A spacecraft battery of 26 V has bare poles that must be covered against tools and fingers; one cover is needed a year. Take the middle of the pack's foot as datum, x across and y along. Two rows of cells fill x = ±77 and y = ±126.5, 95 high; posts and links rise to 117. At each end stands a plate 192 wide, 4 thick and 100 high, with M4 threads at x = ±50, height 93. Tie rods run past the cells at x = ±86, up to height 83. A fuse block of 150 x 28 mm and 110 g sits on top of the cover, centred at y = -115, held by M4 screws at x = ±39; two 6 mm leads come up to it at x = ±61. Launch brings 10 g, then vacuum.

The cover lies over live poles, so it has to insulate. One piece a year pays for no mould, and I print it from nylon powder in PA12. It is a box of 160 x 267 mm with 2.5 mm walls, from height 86 to 122. That laps the cells by 9 mm and leaves about 3 mm between the links and the roof. The end plates are wider than the box, so its long sides are slotted at each end up to height 100. The slots drop over the plates and set the cover's height and place, and one M4 pair through each end wall holds it. The plates measure 261 mm over their outer faces, and a nylon print of that length can come out 0.3%, or 0.8 mm, short and not go on. So each end wall and the outer edge of its slot stand 0.5 mm clear of the plate. That puts the walls 262 mm apart inside, and leaves 0.2 mm in a short print; the screws then draw the walls in to the plates. The fuse block weighs 11 N at 10 g, which the roof carries close to an end wall. Two 8 mm holes let the pole leads straight up into the fuses, so no unfused lead runs outside.

The model, in CadQuery:

```python
"""Battery cover. Over the posts and links; two slots set it on the end plates."""

import cadquery as cq

CLEAR = {2.5: 2.9, 3: 3.4, 4: 4.5, 5: 5.5, 6: 6.6}  # clearance holes, by thread
CELL, CELL_ROW, CELL_ROWS_X, CELL_POSTS = (76, 23, 95), 11, (-39, 39), (-22, 22)  # 9 A h
BATTERY_PLATE = (192, 100, 34, 4)
BATTERY_COVER, BATTERY_COVER_Z, BATTERY_COVER_SCREWS = (160, 2.5), (86, 122), [(-50, 93), (50, 93)]  # width and wall, skirt and top
FUSE_SCREWS = (-39, 39)
COVER_PLAY = 0.5  # at each end, for a print that comes out 0.3% short; the screws close it
BASE = (True, True, False)


BATTERY_HALF = CELL[1] * CELL_ROW / 2
BATTERY_COVER_HALF = BATTERY_HALF + BATTERY_PLATE[3] + COVER_PLAY + BATTERY_COVER[1]
POLE_ROW = CELL[1] / 2 - BATTERY_HALF

(width, wall), (skirt, top), (_, plate_h, _, t) = BATTERY_COVER, BATTERY_COVER_Z, BATTERY_PLATE

cavity = cq.Workplane("XY", origin=(0, 0, skirt)).box(
    width - 2 * wall, 2 * (BATTERY_COVER_HALF - wall), top - skirt - wall, centered=BASE
)
slots = (
    cq.Workplane("XY")
    .pushPoints([(0, s * (BATTERY_HALF + (t + COVER_PLAY) / 2 - 0.5)) for s in (-1, 1)])
    .rect(width, t + COVER_PLAY + 1)
    .extrude(plate_h)
)

cover = (
    cq.Workplane("XY", origin=(0, 0, skirt))
    .box(width, 2 * BATTERY_COVER_HALF, top - skirt, centered=BASE)
    .cut(cavity)
    .cut(slots)
    .copyWorkplane(cq.Workplane("XZ", origin=(0, -BATTERY_COVER_HALF, 0)))
    .pushPoints(BATTERY_COVER_SCREWS)
    .hole(CLEAR[4], 2 * BATTERY_COVER_HALF)
    .copyWorkplane(cq.Workplane("XY", origin=(0, 0, top)))
    .pushPoints([(x, POLE_ROW) for x in FUSE_SCREWS])
    .hole(CLEAR[4], wall)
    .copyWorkplane(cq.Workplane("XY", origin=(0, 0, top)))
    .pushPoints([(x + post, POLE_ROW) for x, post in zip(CELL_ROWS_X, CELL_POSTS)])
    .hole(8, wall)
)

result = cover
```
